- Each foot of a shuffling toy stands on two of these. They must roll forward freely and lock backward, so that the foot can push.
- Axle: a fixed 2 mm steel pin. The foot's cheeks stand 19.85 mm apart at the axle.
- Two soft tyres fit on each roller: 12 mm outside, 6.6 mm bore, 5 mm wide, at 4.4 to 9.4 mm either side of the middle.
- Pawl: PA6, 4 mm wide and centred, pivoted 9.5 mm above the axle. It falls by its own weight and meets the roller 60° forward of the top, at radii of 3.8 to 4.8 mm.
- Backward travel before it locks: 3.5 mm at most at the tyre.
- Load: 3 N of grip at the tyres; up to 250 rpm; no grease at the pawl.
- 400,000 a year.

Locking within 3.5 mm at a 6 mm tyre radius needs at least 2π × 6/3.5 = 10.8 teeth. I take twelve, for 3.1 mm. Their flanks are undercut, with the tip 0.25 mm beyond the root, so a backward load draws the light pawl in and does not throw it out.

The ratchet stands in the middle, wider than the pawl, with a tyre seat on each side. Three newtons at the tyre become 3 × 6/4.3 = 4.2 N on a tooth. The seats are 7 to 7.1 mm in diameter and stretch the 6.6 mm tyres by at least 6 %, which holds them without glue.

At 19.6 mm long the roller has about 0.1 mm of play at each cheek. The bore is 2.17 mm at its middle and widens toward both ends, where its two core pins draw out.

Acetal slides on the steel pin and against PA6 without grease. A plain rim beside the teeth takes the gate.

The model, in build123d:

```python
"""Roller."""

import math
from functools import cache
from build123d import *

X, Y, Z = Vector(1, 0, 0), Vector(0, 1, 0), Vector(0, 0, 1)
RIB_DRAFT = 0.6
TYRE_X = (4.4, 9.4)
ROLLER_HALF = 9.8
ROLLER_BORE = 2.17
RATCHET_R, RATCHET_TEETH, RATCHET_HOOK, RATCHET_X, TYRE_SEAT_R = (3.8, 4.8), 12, 3, 2.8, 3.5


def turned(axis, *runs, at=(0, 0, 0), side=0):
    """A solid of revolution about an axis in the plane y = 0, from points (radius, height); a list of points is a smooth curve. side gives one half."""
    axis = Vector(axis)
    plane = Plane(at, x_dir=Y.cross(axis), z_dir=axis)
    runs = [[plane.from_local_coords((r, 0, h)) for r, h in (run if isinstance(run, list) else [run])] for run in runs]
    edges = [Edge.make_spline(run) for run in runs if len(run) > 1] + [Edge.make_line(a[-1], b[0]) for a, b in zip(runs, runs[1:] + runs[:1])]
    return Solid.revolve(Face(Wire(edges)), 180 if side else 360, Axis(at, axis * (side or 1)))


def rod(at, way, d, length, draft=0.0):
    """A round rod; with draft it widens along its way."""
    plane = Plane(at, z_dir=way)
    return Solid.make_cone(d / 2, d / 2 + length * math.tan(math.radians(draft)), length, plane) if draft else Solid.make_cylinder(d / 2, length, plane)


def outline(points, grow=0.0):
    """A face from corners (u, v, radius), with its sides moved outward by grow."""
    spots = [Vector(u, v) for u, v, _ in points]
    turn = math.copysign(1, sum(a.cross(b).Z for a, b in zip(spots, spots[1:] + spots[:1])))
    arcs = []
    for before, spot, after, (_, _, r) in zip(spots[-1:] + spots, spots, spots[1:] + spots[:1], points):
        a, b = (spot - before).normalized(), (after - spot).normalized()
        spot = spot + (a + b).cross(Z) * (turn * grow / (1 + a.dot(b)))
        r = max(r + grow * turn * math.copysign(1, a.cross(b).Z), 0.3) if r else 0
        half = math.radians(a.get_angle(b)) / 2
        reach = r * math.tan(half)
        arcs.append([spot - a * reach, spot + (b - a).normalized() * (r / math.cos(half) - r), spot + b * reach] if r else [spot])
    edges = [Edge.make_three_point_arc(*arc) for arc in arcs if len(arc) > 1] + [Edge.make_line(a[-1], b[0]) for a, b in zip(arcs, arcs[1:] + arcs[:1])]
    face = Face(Wire(edges))
    return face if face.normal_at().Z > 0 else -face


def slab(points, axis, start, stop, draft=0.0, grow=0.0):
    """An outline drawn along "x" (y, z), "y" (x, z) or "z" (x, y) from start to stop; with draft it narrows toward stop."""
    plane, sign = {"x": (Plane.YZ, 1), "y": (Plane.XZ, -1), "z": (Plane.XY, 1)}[axis]
    first = plane.offset(sign * start) * outline(points, grow)
    if not draft:
        return Solid.extrude(first, plane.z_dir * (sign * (stop - start)))
    last = plane.offset(sign * stop) * outline(points, grow - abs(stop - start) * math.tan(math.radians(draft)))
    return Solid.make_loft([first.outer_wire(), last.outer_wire()], ruled=True)


def bore(d, x0, x1, y=0.0, z=0.0, lead=0.3):
    """A hole along x with a lead-in at both ends. A long one is cored from both ends, and is d only in its middle."""
    r = d / 2
    wide = r + (x1 - x0) / 2 * math.tan(math.radians(RIB_DRAFT)) * (x1 - x0 > 10)
    return Pos(0, y, z) * turned(X, (0, x0), (wide + lead, x0), (wide, x0 + lead), (r, (x0 + x1) / 2), (wide, x1 - lead), (wide + lead, x1), (0, x1))


PAWL_REST = 60  # where the pawl lies on its ratchet, in degrees forward of the top


def on_ratchet(r, angle):
    return (-r * math.sin(math.radians(angle)), r * math.cos(math.radians(angle)))


@cache
def make_roller():
    """A ratchet between two tyre seats, with a plain rim beside it for the gate. Its hooked flanks draw the pawl in when it tries to roll backward"""
    (root, tip), step = RATCHET_R, 360 / RATCHET_TEETH
    points = [(*on_ratchet(r, PAWL_REST + 5 + k * step + a), 0) for k in range(RATCHET_TEETH) for r, a in ((root, 0), (tip, -RATCHET_HOOK), (tip, 7))]
    with BuildPart() as roller:
        add(slab(points, "x", RATCHET_X, -TYRE_X[0], 0.5, 0.02))
        add(rod((RATCHET_X, 0, 0), X, 2 * tip + 0.3, TYRE_X[0] - RATCHET_X))
        add(turned(X, (0, -ROLLER_HALF), (TYRE_SEAT_R - 0.4, -ROLLER_HALF), (TYRE_SEAT_R, -TYRE_X[1]), (TYRE_SEAT_R + 0.1, 0), (TYRE_SEAT_R, TYRE_X[1]), (TYRE_SEAT_R - 0.4, ROLLER_HALF), (0, ROLLER_HALF)))
        add(bore(ROLLER_BORE, -ROLLER_HALF, ROLLER_HALF), mode=Mode.SUBTRACT)
    return roller.part


result = make_roller()
```
